A robot's shoulder motor and its strain wave reducer meet at this piece, which also fixes both to the turret casting. Levels run from the turret's seat, along the shaft.

- Turret: 128 mm bore; twelve M4 threads on a 119 mm circle, the first at 15°; two 5 mm dowels on 118 mm, at 0 and 180°.
- Motor, flange at level 0: pilot 70 × 2.5 mm; four M5 screws on 90 mm, at 45°; shaft 14 mm, 32 mm long.
- Reducer: 110 mm across, with a 66 mm pilot bore 5.6 mm deep, which ends at the flexspline's thin diaphragm; twelve M4 screws on 102 mm, the first at 0°. The shaft must end 25 mm beyond its flange face.
- Peak torque 204 N m.
- The reducer's grease must reach neither the motor nor the joint. A 14 × 24 × 5 mm shaft seal is available.
- 1,200 a year.

The shaft is 32 mm long and must end 25 mm inside the reducer, so the flange is 7 mm thick. The screws engage 6 mm of it, which is 1.5 diameters for the reducer's M4 and 1.2 for the motor's M5.

All the fits are round and share one axis, so the piece is turned from 6061 bar and then drilled. It centres in the turret at 127.9 mm, takes the motor's pilot in a 70 mm recess 3 mm deep, and enters the reducer with a 65.97 mm spigot 5 mm high.

At 204 N m each turret screw carries 204 / (12 × 0.0595) = 286 N, and each reducer screw 333 N. Two 5.02 mm reamed holes take the turret's dowels.

The shaft seal sits in a 24 mm bore against a shoulder. A groove round the spigot holds a 1.5 mm O-ring, squeezed to about 1.2 mm. Together they close both ways out for the grease.

CAD program (CadQuery, mm):

```python
"""J2 motor adapter."""

import cadquery as cq

EDGE = 0.3
PIN_PLAY = 0.02
CLEAR = {2.5: 2.9, 3: 3.4, 4: 4.5, 5: 5.5, 6: 6.6, 8: 9, 10: 12}

SLIP = 0.03
WIDE_SLIP = 0.1
HAT_PILOT = 66
HAT_PCD = 102
MOTOR_PILOT = 70
MOTOR_PCD = 90

J2_SEAL = (118, 128, 7)
MOTOR_SEAL = (14, 24, 5)
ADAPTER_T = 7
ADAPTER_PCD = 119
ADAPTER_RING_Z, MOTOR_SEAL_Z = ADAPTER_T + 2.5, 3.5
HEIGHT = 12

flange_r = (J2_SEAL[1] - WIDE_SLIP) / 2
spigot_r = (HAT_PILOT - SLIP) / 2
groove_r = (HAT_PILOT - 2.4) / 2
groove_z = ADAPTER_RING_Z - 1
groove_width = 2
pilot_r, pilot_depth = MOTOR_PILOT / 2, 3
seal_r, seal_top = MOTOR_SEAL[1] / 2, MOTOR_SEAL_Z + MOTOR_SEAL[2]
bore_r = 20 / 2

# Points (radius, z), with the outer corners chamfered
outside = [
    (flange_r - EDGE, 0),
    (flange_r, EDGE),
    (flange_r, ADAPTER_T - EDGE),
    (flange_r - EDGE, ADAPTER_T),
    (spigot_r, ADAPTER_T),
    (spigot_r, groove_z),
    (groove_r, groove_z),
    (groove_r, groove_z + groove_width),
    (spigot_r, groove_z + groove_width),
    (spigot_r, HEIGHT - EDGE),
    (spigot_r - EDGE, HEIGHT),
]
inside = [
    (pilot_r + EDGE, 0),
    (pilot_r, EDGE),
    (pilot_r, pilot_depth),
    (seal_r + EDGE, pilot_depth),
    (seal_r, pilot_depth + EDGE),
    (seal_r, seal_top),
    (bore_r + EDGE, seal_top),
    (bore_r, seal_top + EDGE),
    (bore_r, HEIGHT - EDGE),
    (bore_r + EDGE, HEIGHT),
]

body = (
    cq.Workplane("XZ")
    .polyline(outside + inside[::-1])
    .close()
    .revolve(360, (0, 0, 0), (0, 1, 0))
)

result = (
    body.copyWorkplane(cq.Workplane("XY", origin=(0, 0, ADAPTER_T)))
    # turret screws
    .polarArray(ADAPTER_PCD / 2, 15, 360, 12)
    .hole(CLEAR[4])
    # reducer screws
    .polarArray(HAT_PCD / 2, 0, 360, 12)
    .hole(4)
    # motor screws
    .polarArray(MOTOR_PCD / 2, 135, 360, 4)
    .hole(5)
    # pins
    .polarArray((ADAPTER_PCD - 1) / 2, 0, 360, 2)
    .hole(5 + PIN_PLAY)
)
```
